- Hangs from a turning platen and throws slurry outward, away from the bearings below the middle.
- Datum: the underside of the platen's rim, z 0. The rim is 700 in diameter and 38 high, with six M5 threads at z 11, equally spaced.
- A fixed collar stands inside it: outer diameter 660, top edge at z -7.
- Below it lies a sloping floor, at its highest z -39. Liquid may stand up to z -29.
- Speed: up to 100 rpm.
- Liquid: alkaline silica slurry, pH 10 to 11, and water.
- Needed: 40 a year.

The skirt has to cover the gap between the platen and the fixed collar without dragging in the liquid. I let it hang to z -29. It overlaps the collar by 22 mm, just reaches the highest liquid level and keeps 10 mm from the floor at its highest point.

Upward it covers 21 mm of the platen's rim, with the six 5.5 mm screw holes 10 mm below its top edge. The bore is 700.2 mm, so it slips over the rim with 0.1 mm all round and the screws draw it true.

At 100 rpm the pull at its radius is only about four times gravity, so 1.9 mm of stainless 304 is ample. The strip is laser-cut, rolled, seam-welded and drilled, then passivated because the weld would otherwise stain in the slurry. The 20 mm gap to the collar leaves room for a ring that runs slightly out.

CAD program (build123d, mm):

```python
"""Slinger. Here z 0 is its lower edge, which is z -29 in the brief; SLINGER_Z and SLINGER_SCREW_Z are heights above the shop floor."""

from build123d import *

CLEAR = {3: 3.4, 4: 4.5, 5: 5.5, 6: 6.6, 8: 9, 10: 11, 12: 13.5}
SKIN = 1.9
PLATEN_D = 700
SLINGER_Z = 1090
SLINGER_H = 50
SLINGER_BORE = PLATEN_D + 0.2
SLINGER_SCREW_Z = 1130
SLINGER_ANGLES = range(0, 360, 60)


def disc(plane, d, bore=0):
    with BuildSketch(plane) as sketch:
        Circle(d / 2)
        if bore:
            Circle(bore / 2, mode=Mode.SUBTRACT)
    return sketch.sketch


def radial(angle, radius, z):
    """A plane that faces outward on a cylinder about z."""
    way = Vector(1, 0, 0).rotate(Axis.Z, angle)
    return Plane(way * radius + Vector(0, 0, z), x_dir=Vector(0, 0, 1).cross(way), z_dir=way)


CUT = Mode.SUBTRACT

with BuildPart() as slinger:
    extrude(disc(Plane.XY, SLINGER_BORE + 2 * SKIN, SLINGER_BORE), SLINGER_H)
    for angle in SLINGER_ANGLES:
        extrude(disc(radial(angle, SLINGER_BORE / 2 + SKIN, SLINGER_SCREW_Z - SLINGER_Z), CLEAR[5]), -2 * SKIN, mode=CUT)

result = slinger.part
```
